A floor cleaning robot sucks up litter through a slot-shaped mouth. A flexible lip behind the slot and another ahead of it keep the air close to the floor. Heights count from the floor.

1. The lips go on the mouth's front and rear faces. These are upright, 13.8 mm apart and 141.5 mm wide, and run from 14 to 26 mm. The robot's underside closes the space above 26 mm.
2. The rear lip ends within 1 mm of the floor.
3. The front lip leaves 6 to 7 mm open for air and for litter up to 5 mm.
4. Suction of up to 1.1 kPa must not draw a lip into the slot.
5. Both give way to edges 5 mm high, in either direction.
6. They meet water, detergent and traces of oil.
7. Each robot has two, so 4,000 are needed a year. One part for both places is preferred.

The front place sets the height: from 6.5 mm above the floor to the underside at 26 mm is 19.5 mm. The same strip, set 0.5 mm above the floor at the rear, still overlaps the mouth by 6 mm for glue. One rectangle of 140 x 19.5 mm therefore serves both places, cut from NBR strip on a steel-rule die. NBR stands oil and detergent.

Thickness follows from the suction on the rear lip, which hangs free for 13.5 mm. At 1.1 kPa the load is 0.154 N per mm of height. With a modulus of about 5 MPa, a 2 mm lip bends 0.154 x 13.5⁴ / (8 x 5 x 93) = 1.4 mm. At 1 mm thick it would bend eight times as far, about 11 mm, and close most of the 13.8 mm between the faces.

Folding back over a 5 mm edge takes roughly 6 N. The corners are rounded to 2 mm.

The part in OpenSCAD (millimetres):

```openscad
// Mouth lip.

$fn = 96;

LIP = [140, 19.5, 2];
corner_r = 2;

module tile(length, width, r = 0) {
    offset(r = r)
        square([length - 2 * r, width - 2 * r], center = true);
}

// It lies flat, with the origin at the middle of one face, not on the floor: x runs along the slot, y is the height, z the thickness.
module mouth_lip() {
    linear_extrude(height = LIP[2])
        tile(LIP[0], LIP[1], corner_r);
}

mouth_lip();
```
